Each jaw of a concrete crusher swings through 38° on a fixed 45 mm pin, which is made to 44.9 mm for running play. Two of these bearings, one from each face, sit in a 53 mm bore through the jaw's 62 mm thick hub. Together they carry 460 kN in a bite at the tips and 586 kN in a bite deep in the throat. They must also guide the jaw sideways: 6 mm lie between the hub and the body plate on each side, shared with shim rings about 2 mm thick. Grease arrives through the pin at the hub's middle, and concrete dust is everywhere. Plan for 600 a year.

In the throat bite the pair bears on the pin with 586 kN / (2 × 45 × 32.5) = 200 MPa. That is far more than greased bronze takes in a swinging joint, so the bush is steel 16MnCr5, with a hard surface for the pin and a tough core.

It is turned from tube, case-hardened and ground. The outside is 53.06 mm, a press fit in the hub, with a chamfer to lead it in. The press closes the 45 mm bore by about 0.04 mm, which leaves some 0.06 mm of play on the pin.

A grinding wheel can't cut a sharp corner. Under the flange it would leave a radius of a few tenths of a millimetre, which would hold the flange off the hub. So the outside has a groove next to the flange, where the wheel runs out. It is 2 mm wide and 0.3 mm deep, measured from the ground surface, with a 0.3 mm radius at its root, and is turned before hardening.

The sleeve is 29.5 mm long. Two of them leave 3 mm free in the middle of the hub, where the grease comes in and spreads to both.

A flange 4 mm thick and 65 mm across takes the side thrust. With the shims it fills the 6 mm beside the hub, less a little play.

The model, in FreeCAD:

```python
"""Jaw bush. Case-hardened and ground, greased through the pin: a pair takes 460 kN at 157 MPa, and 586 kN at 200 MPa."""

import FreeCAD as App
import Part
from FreeCAD import Vector

PRESS_FIT = 0.06
LEAD_IN = 0.5
RELIEF_W, RELIEF_DEPTH, RELIEF_R = 2, 0.3, 0.3  # groove under the flange, where the grinding wheel runs out; turned before hardening
JAW_PIN_D = 45
JAW_SEAT_D = 53
JAW_T, JAW_STEP = 46, 3
JAW_PAD_T = 11
JAW_THRUST_T = 4


def turned(profile):
    """A body of revolution from its (radius, length) profile."""
    points = [Vector(radius, 0, z) for radius, z in profile]
    face = Part.Face(Part.makePolygon(points + points[:1]))
    return face.revolve(Vector(0, 0, 0), Vector(0, 0, 1), 360)


JAW_WEB_HALF = JAW_T / 2 - JAW_STEP
JAW_HUB_HALF = JAW_WEB_HALF + JAW_PAD_T
stock = 0
bore = JAW_PIN_D
seat = JAW_SEAT_D
length = JAW_HUB_HALF - 1.5
flange = JAW_THRUST_T

inside, outside, rim = bore / 2 - stock, (seat + PRESS_FIT) / 2 + stock, seat / 2 + 6
root = outside - stock - RELIEF_DEPTH
bush = turned([(inside, -length), (outside - LEAD_IN, -length), (outside, 2 - length), (outside, -RELIEF_W), (root, RELIEF_DEPTH - RELIEF_W),
               (root, 0), (rim, 0), (rim, flange),
               (bore / 2 + 1, flange), (inside, flange - 1 - stock)])

# both corners at the root of the groove
corners = [e for e in bush.Edges if isinstance(e.Curve, Part.Circle) and abs(e.Curve.Radius - root) < 1e-4]
bush = bush.makeFillet(RELIEF_R, corners)

result = bush
Part.show(result)
```
